We need upright rods that tie a steel bridge plate to a moulded floor and guide a mower's cutter up and down between them. There are four per machine, 12,000 a year, all alike.

Datum is the top of the floor. The bridge's underside is at 80 mm. A socket on the floor supports the rod up to 11 mm. Floor and bridge are each 3 mm thick with a 4.5 mm hole on the rod's axis, and a 0.9 mm sealing washer goes under the floor. A driver reaches both ends from outside.

On two of the rods, ears of glass-filled nylon, 24 mm high, slide through 45 mm. Sockets and ears will be bored to your diameter, up to 10 mm. The lift screw stands midway between these two and can push the bridge up with 470 N. Allow 100 N sideways anywhere along a rod for knocks on the blade. The space is closed but can be damp.

The rod is a spacer, a tie and a slide in one, so I keep it a plain cylinder: 8 mm ground stainless 303 bar, cut and faced to 80 mm. The ground surface is the running surface and needs no further work, and stainless does not rust under the nylon ears.

Between socket and bridge 69 mm is free. A side load of 100 N in the middle gives 1.7 N m, 34 MPa, and bends the rod by about 0.02 mm. At 6 mm diameter it would bend three times as much, and an M4 thread would leave only 1 mm of wall.

Both ends are tapped M4, 11 mm deep, to suit the 4.5 mm holes. Half of the lift's 470 N puts about 27 MPa on an M4 thread. The ends have 0.5 mm chamfers, which lead the rod into its socket and the ears onto the rod. Being the same at both ends, it cannot be fitted upside down.

CAD program (build123d, mm):

```python
"""Guide rod."""

import math
from build123d import *

WALL = 3.0
SUMP_Z = 125
CUT_HIGH = 75
CUP_RISE = 17
CUP_HIGH = 116
ROD_D = 8
BRIDGE_Z = CUT_HIGH + CUP_RISE + CUP_HIGH


def outline_edges(corners, inset=0.0, z=0.0):
    """A counter-clockwise polygon (x, y, corner radius), moved in by inset."""
    bends = []
    for before, here, after in zip(corners[-1:] + corners[:-1], corners, corners[1:] + corners[:1]):
        u, v = Vector(here[0] - before[0], here[1] - before[1]).normalized(), Vector(after[0] - here[0], after[1] - here[1]).normalized()
        turn = math.atan2(u.cross(v).Z, u.dot(v))
        point = Vector(here[0], here[1], z) + Vector(-u.Y - v.Y, u.X + v.X) * (inset / (1 + u.dot(v)))
        radius = max(here[2] - inset * math.copysign(1, turn), 0.3) if len(here) > 2 and here[2] else 0
        reach = radius * abs(math.tan(turn / 2))
        bends.append((point - u * reach, point + (v - u).normalized() * radius * (1 / math.cos(turn / 2) - 1), point + v * reach) if radius else (point,))
    edges = []
    for bend, following in zip(bends, bends[1:] + bends[:1]):
        edges += [Edge.make_three_point_arc(*bend)] if len(bend) > 1 else []
        edges.append(Edge.make_line(bend[-1], following[0]))
    return edges


def outline(corners, inset=0.0):
    return Wire(outline_edges(corners, inset))


def spun(profile, inset=0.0):
    """A profile (radius, z, corner radius) turned about z."""
    return Solid.revolve(Plane.XZ * Face(outline(profile, inset)), 360, Axis.Z)


def stepped(z, steps, edge=0.5, inside=False):
    """The line (radius, z) of a shaft or bore from z through steps (diameter, end), its outer corners chamfered."""
    line, way = [], 1 if inside else -1
    for k, (d, end) in enumerate(steps):
        rises = [min(edge, way * (steps[j][0] - d) / 4) if 0 <= j < len(steps) else edge for j in (k - 1, k + 1)]
        line += [(d / 2 + way * rises[0], z), (d / 2, z + rises[0])] if rises[0] > 0 else [(d / 2, z)]
        line += [(d / 2, end - rises[1]), (d / 2 + way * rises[1], end)] if rises[1] > 0 else [(d / 2, end)]
        z = end
    return line


def section(outside, inside=None):
    """The half section of a turned piece, in the plane through its axis."""
    return Plane.XZ * Face(Wire.make_polygon(outside + (inside[::-1] if inside else [(0, outside[-1][1]), (0, outside[0][1])])))


def tapped(diameter, depth, z=0.0, way=1):
    """A blind tapped hole, with the run-out and the point of its drill."""
    core = diameter - PITCH[diameter]
    end = depth + 3 * PITCH[diameter]
    return spun([(r, z + way * h) for r, h in [(0, 0), (diameter / 2, 0), (diameter / 2, depth), (core / 2, depth), (core / 2, end), (0, end + 0.3 * core)]])


PITCH = {3: 0.5, 4: 0.7, 5: 0.8, 6: 1.0, 8: 1.25}
ROD_LONG, ROD_TAP = BRIDGE_Z - SUMP_Z - WALL, (4, 11)
ROD_OUT = stepped(0, [(ROD_D, ROD_LONG)])

with BuildPart() as guide:
    revolve(section(ROD_OUT), Axis.Z)
    add([tapped(*ROD_TAP), tapped(*ROD_TAP, ROD_LONG, -1)], mode=Mode.SUBTRACT)

result = guide.part
```
